Please design the closing strip for the underside of a quadcopter's rear arm. It hides and holds the wires, and comes off when a motor is changed. Measure x from the hinge axis and z from the underside of the arm's root.

The arm's lower edge is level to x = 13, falls evenly to z = -6.7 at x = 70, then stays level, with 30 mm radii at both bends. The opening starts at x = 7.3, 10.8 mm wide; it widens from x = 14 to 12.6 mm at x = 32, and by the walls' draft to 12.8 mm at x = 70. Another cover begins at x = 102, and a cut gate may stand 0.5 mm proud of its end.

Two 1.4 mm screws at x = 30 and 92 enter bosses 2.3 mm above the lower edge. Two cores of 0.8 mm, side by side about y = -4, and two of 0.5 mm about y = 4 run 3.4 mm above that edge. Warm air from the motor must get out. The strip carries no flight load. Quantity: 200,000 a year.

With no flight load to carry, a 1.0 mm strip is enough. Moulding it in ABS gives the bend, the screw wells and the wire clip in one shot, and the outside can be painted like the arm.

The strip follows the arm's lower edge and sits inside its walls with 0.15 mm of gap at the hinge end and at the sides near it; the walls' draft opens the side gap to about 0.25 mm from x = 70 on. It narrows toward the hinge as the opening does. It stops at x = 101, so 1 mm remains before the next cover. That takes this strip's own gate stub as well as the neighbour's, 0.5 mm each.

Two wells rise 2.3 mm to the arm's bosses and sink the screw heads. Twelve slots, each 15 mm long and in four rows of three, let the air out. A cross rib at x = 69.5 grips the cores at their running height. A notch shared by two cores would be 1.6 or 1.0 mm wide, just the width of the two, which leaves no squeeze. Narrowing it a little wouldn't help, as the two cores would only slip one above the other. So each core has a notch of its own, 0.7 mm wide for the 0.8 mm cores and 0.4 mm for the 0.5 mm cores, centred 0.75 mm to either side of y = -4 and y = 4. That pinches every core by 0.1 mm and leaves at least 0.8 mm of rib between notches, so that the cores stay put while the strip is closed.

The part in build123d (millimetres):

```python
"""Rear arm cover."""

import math
from build123d import *

WALL, SKIN, THIN, GAP = 1.0, 1.1, 0.9, 0.15  # walls of small mouldings, of the housings, of arms and ribs, and the gap round an inset cover
DRAFT = 1.0
RIB_DRAFT = 0.7
VESTIGE = 0.5
SMALL_CLEAR = 1.6
SMALL_WELL = 3.2
WELL_DEPTH = 1.3
FRONT_LENGTH = 116
REAR_LENGTH = 121
REAR_DROP = 6.7
ARM_HALF = 7.2
ROOT_H = 8.3
FRONT_TOP, FRONT_KNEES, REAR_KNEES, KNEE_R = 15.7, (21, 59), (13, 70), 30
COVER_SCREWS, COVER_SLOTS, COVER_SLOT = (30, 92), [(17.5, 2), (44, 2.6), (61, 2.6), (78.4, 2.6)], 15  # from the pivot; each slot's place and width, and their length
LEAD_Y, LEAD_Z, LEAD_CLIP, MOTOR_CORE, LAMP_CORE = 4, 3.4, 69.5, 0.8, 0.5  # where the leads lie in an arm, and their cores
CORE_SET, PINCH = 0.75, 0.1  # how far each core's notch lies from the middle of its lead, and how much narrower than the core it is
ROOT_WALL = 1.8
ROOT_TAPER = (14, 32)
RING_BORE = 11
CAP_TAB = 19  # how far the foot cap reaches into the arm


def outline(points, z=0.0, grow=0.0):
    """A closed outline through corners (x, y) or (x, y, radius), anticlockwise, moved outward by grow."""
    corners, edges, ends = [Vector(p[0], p[1], z) for p in points], [], []
    for k, p in enumerate(points):
        a, b = (corners[k] - corners[k - 1]).normalized(), (corners[(k + 1) % len(points)] - corners[k]).normalized()
        turn = math.atan2(a.cross(b).Z, a.dot(b))
        out = (Vector(a.Y, -a.X) + Vector(b.Y, -b.X)).normalized()
        tip, side = corners[k] + out * (grow / math.cos(turn / 2)), math.copysign(1, turn)
        r = max(p[2] + side * grow, 0.1) if len(p) > 2 and p[2] else 0
        leg = r * abs(math.tan(turn / 2))
        ends.append((tip - a * leg, tip - out * (side * r * (1 / math.cos(turn / 2) - 1)), tip + b * leg, r))
    for k, (start, middle, end, r) in enumerate(ends):
        edges += [Edge.make_three_point_arc(start, middle, end)] if r else []
        edges.append(Edge.make_line(end, ends[(k + 1) % len(ends)][0]))
    return Wire(edges)


def rect(x0, x1, y0, y1, r=0):
    (x0, x1), (y0, y1) = sorted((x0, x1)), sorted((y0, y1))
    return [(x0, y0, r), (x1, y0, r), (x1, y1, r), (x0, y1, r)]


def slab(points, z0, z1, draft=DRAFT, grow=0.0, on=Plane.XY):
    """An outline raised from z0 to z1; it narrows toward z1 by the draft."""
    less = abs(z1 - z0) * math.tan(math.radians(draft))
    return Solid.make_loft([outline(points, z0, grow), outline(points, z1, grow - less)], ruled=True).transform_shape(on.reverse_transform)


def peg(d, z0, z1, at=(0, 0), draft=RIB_DRAFT, on=Plane.XY):
    """A round boss or hole of diameter d at z0; it narrows toward z1 by the draft."""
    base = Plane(on.from_local_coords((at[0], at[1], z0)), on.x_dir, on.z_dir * math.copysign(1, z1 - z0))
    h = abs(z1 - z0)
    return Solid.make_cone(d / 2, d / 2 - h * math.tan(math.radians(draft)), h, base) if draft else Solid.make_cylinder(d / 2, h, base)


def screw_well(at, z0, seat, way=1, well=SMALL_WELL, clear=SMALL_CLEAR, on=Plane.XY):
    """The hole of a sunk screw: the head's well from z0 to its seat, and the clearance hole beyond."""
    return [peg(well, seat, z0, at, -RIB_DRAFT, on), peg(clear, seat - way * 0.1, seat + way * 1.5, at, 0, on)]


def slot(at, length, width, z0, z1, along_x=True):
    a, b = (length / 2, width / 2) if along_x else (width / 2, length / 2)
    return slab(rect(at[0] - a, at[0] + a, at[1] - b, at[1] + b, width * 0.45), z0, z1, 0)


def arm_lines(front):
    """The length of an arm, its pod's lower rim, and its lower and upper line seen from the side."""
    if front:
        return FRONT_LENGTH, 0, [(-9, 0), (FRONT_LENGTH, 0)], [(-9, ROOT_H), (FRONT_KNEES[0], ROOT_H, KNEE_R), (FRONT_KNEES[1], FRONT_TOP, KNEE_R),
                                                               (FRONT_LENGTH, FRONT_TOP)]
    return REAR_LENGTH, -REAR_DROP, [(-9, 0), (REAR_KNEES[0], 0, KNEE_R), (REAR_KNEES[1], -REAR_DROP, KNEE_R),
                                     (REAR_LENGTH, -REAR_DROP)], [(-9, ROOT_H), (REAR_LENGTH, ROOT_H)]


def raised(line, by):
    return [(p[0], p[1] + by, *p[2:]) for p in line]


def height_at(line, x):
    a, b = next((a, b) for a, b in zip(line, line[1:]) if x <= b[0])
    return a[1] + (b[1] - a[1]) * (x - a[0]) / (b[0] - a[0])


def between(lower, upper, half=20):
    return slab(lower + upper[::-1], -half, half, 0, on=Plane.XZ)


WELL_TOP = WELL_DEPTH + WALL
COVER_HALF = ARM_HALF - THIN - GAP
COVER_START = RING_BORE / 2 + ROOT_WALL + GAP
REAR_COVER_END = REAR_LENGTH - CAP_TAB - 2 * VESTIGE  # its gate and the foot cap's face each other across this gap


def cover_strip(front, end):
    """The strip that closes an arm from below, with the wells of its screws."""
    _, _, lower, _ = arm_lines(front)
    narrow = ARM_HALF - ROOT_WALL - GAP
    edge = [(end, COVER_HALF, 0.6), (ROOT_TAPER[1] - 1, COVER_HALF), (ROOT_TAPER[0], narrow), (COVER_START, narrow, 0.6)]
    strip = between(lower, raised(lower, WALL)) & slab(edge + [(p[0], -p[1], *p[2:]) for p in edge[::-1]], -12, 5, 0)
    wells = [peg(SMALL_WELL + 2, height_at(lower, x) + WELL_TOP, -12, (x, 0), -DRAFT) & between(raised(lower, WALL / 2), raised(lower, 8))
             for x in COVER_SCREWS]
    slots = [slot((x, k * (wide + SKIN)), COVER_SLOT, wide, -12, 3) for x, wide in COVER_SLOTS for k in (-1, 0, 1)]  # let out the motor's air
    z = height_at(lower, LEAD_CLIP)
    clip = slab(rect(LEAD_CLIP - 0.6, LEAD_CLIP + 0.6, 0.1 - COVER_HALF, COVER_HALF - 0.1), z + WALL / 2, z + LEAD_Z + 1)  # grips both leads, each core in a notch of its own
    slots += [slab(rect(LEAD_CLIP - 1, LEAD_CLIP + 1, y + s - (d - PINCH) / 2, y + s + (d - PINCH) / 2), z + LEAD_Z - d / 2, z + 6, 0)
              for y, d in ((-LEAD_Y, MOTOR_CORE), (LEAD_Y, LAMP_CORE)) for s in (-CORE_SET, CORE_SET)]
    return [strip, clip, *wells], slots + [h for x in COVER_SCREWS for h in screw_well((x, 0), height_at(lower, x) - 1, height_at(lower, x) + WELL_DEPTH)]


strip, holes = cover_strip(False, REAR_COVER_END)
with BuildPart() as cover:
    add(strip)
    add(holes, mode=Mode.SUBTRACT)

result = cover.part
```
